An upright shaft carries a pool robot's pump impeller below its motor, at 2900 rpm with 6 N·m rated and 13 N·m peak. Upward from the underside of the impeller's hub sit the hub itself (17 mm bore, 5 × 5 × 14 key) from 0 to 22 mm, a 0.5 mm shim, a wear sleeve of 20 mm bore from 22.5 to 50, a fixed 6204 bearing from 50 to 64, a rotor of 25 mm bore from 78 to 156 and a floating 6203 from 164 to 176; a 2.5 mm washer and two 6 mm M12 nuts below the hub clamp impeller, sleeve and lower bearing in one stack. The shim may be anything from none to 1 mm, which moves the hub but not the sleeve, and chlorinated water around the impeller must not creep up under the sleeve; 150 shafts are made a year.

The nuts need something to pull against, so the shaft steps from 20 to 25 mm at 64, right above the lower bearing. Everything below that step goes on from the bottom. The rotor goes on from the top, onto a seat with 0.04 mm of interference, up to a 29 mm collar at 78. The upper bearing stops against a 22 mm step.

I turn the shaft from 316, because its lower end is wet, and grind the seats between centres so that they run true to each other. Flat ends would give the centres no hold, so each end has a 60° centre hole, 2.5 mm in the pilot and 5.3 mm across the mouth, drilled before the seats are ground.

The 17 mm seat runs from 0.8 to 22.8. With no shim the hub sits 0.5 higher, and the washer still meets the hub before the shaft's step. An O-ring groove at 26.5 seals the sleeve's bore.

Under the 3 mm deep keyseat a 14 mm core remains: 16 × 13,000/(π × 14³) = 24 MPa at peak torque, which 316 carries easily.

The part in CadQuery (millimetres):

```python
"""Pump shaft, upright as it runs. z counts from the pool's floor: the underside of the impeller's hub lies at z = 48."""

import math
import cadquery as cq

PRESS = 0.04
PLAY = 0.3  # the take-up that is left under the hub's nut when there is no shim
PITCH = {3: 0.5, 4: 0.7, 5: 0.8, 6: 1.0, 8: 1.25, 10: 1.5, 12: 1.75}


def outline(points):
    """The corners of a closed (u, v) outline; a third number chamfers the corner."""
    corners = []
    for i, (u, v, *edge) in enumerate(points):
        if not edge:
            corners.append((u, v))
            continue
        for near in (points[i - 1], points[(i + 1) % len(points)]):
            du, dv = near[0] - u, near[1] - v
            t = edge[0] / math.hypot(du, dv)
            corners.append((u + du * t, v + dv * t))
    return corners


def turned(profile):
    """A round piece, from corners given as (diameter, z)."""
    section = outline([(d / 2, *rest) for d, *rest in profile])
    return cq.Workplane("XZ").polyline(section).close().revolve(360, (0, 0, 0), (0, 1, 0))


def groove(d, root, z0, z1):
    return [(d, z0), (root, z0), (root, z1), (d, z1)]


def ring_groove(bore, z, cord=3.0, d=None):
    """For a static O-ring on a spigot: 20% squeeze."""
    return groove(d or bore - 0.05, bore - 1.6 * cord, z - cord * 2 / 3, z + cord * 2 / 3)


KEY_17 = {"shaft": 17, "width": 5, "height": 5, "length": 14, "sunk": 3}  # DIN 6885 A: sunk into the shaft


def make_key(key, z):
    return (
        cq.Workplane("YZ", origin=(key["shaft"] / 2 - key["sunk"], 0, z))
        .slot2D(key["length"], key["width"], 90)
        .extrude(key["height"])
    )


def threaded_end(d, tip, shoulder):
    """From the axis over a threaded end and its relief to the shoulder."""
    way, root = math.copysign(1, shoulder - tip), d - 1.5 * PITCH[d]
    relief = shoulder - way * 3
    return [(0, tip), (d, tip, PITCH[d] * 0.8), (d, relief), (root, relief), (root, shoulder)]


def centre_hole(end, way, pilot=2.5, mouth=5.3):
    """The section of a 60 degree centre hole, from the shaft's end inward."""
    cone = (mouth - pilot) / 2 / math.tan(math.radians(30))
    return [(0, end), (mouth, end), (pilot, end + way * cone), (pilot, end + way * 2 * pilot), (0, end + way * 2.3 * pilot)]


PUMP_STACK = (130, 200)
PUMP_BEARINGS = (98, 212)  # 6204, fixed, and 6203, floating
IMPELLER_HUB = (48, 70)
IMPELLER_KEY = 59
IMPELLER_SHIM = 0.5  # between hub and wear sleeve; picked at assembly, from none to twice this, for a gap of 0.5 under the vanes
IMPELLER_SEAT = [z + IMPELLER_SHIM + PLAY for z in IMPELLER_HUB]
SEAT_17, PUMP_ROTOR_SEAT, SLEEVE_RING = KEY_17["shaft"] - 0.03, 25 + PRESS, 74.5
PUMP_SHAFT = [*threaded_end(12, 32, IMPELLER_SEAT[0]), (SEAT_17, IMPELLER_SEAT[0], 0.5), (SEAT_17, IMPELLER_SEAT[1]), (20, IMPELLER_SEAT[1], 0.5),
              *ring_groove(20, SLEEVE_RING, 2, 20), (20, PUMP_BEARINGS[0] + 14), (25, PUMP_BEARINGS[0] + 14, 0.3), (25, 121), (29, 121, 0.5), (29, PUMP_STACK[0] - 4, 0.5), (PUMP_ROTOR_SEAT, PUMP_STACK[0] - 4),
              (PUMP_ROTOR_SEAT, PUMP_STACK[1] + 6, 1), (22, PUMP_STACK[1] + 6), (22, PUMP_BEARINGS[1], 0.3), (17, PUMP_BEARINGS[1]), (17, PUMP_BEARINGS[1] + 12, 0.5), (0, PUMP_BEARINGS[1] + 12)]
centres = [centre_hole(PUMP_SHAFT[0][1], 1), centre_hole(PUMP_SHAFT[-1][1], -1)]  # the seats are ground between them

piece = turned(PUMP_SHAFT).cut(make_key(KEY_17, IMPELLER_KEY))
for centre in centres:
    piece = piece.cut(turned(centre))

result = piece
```
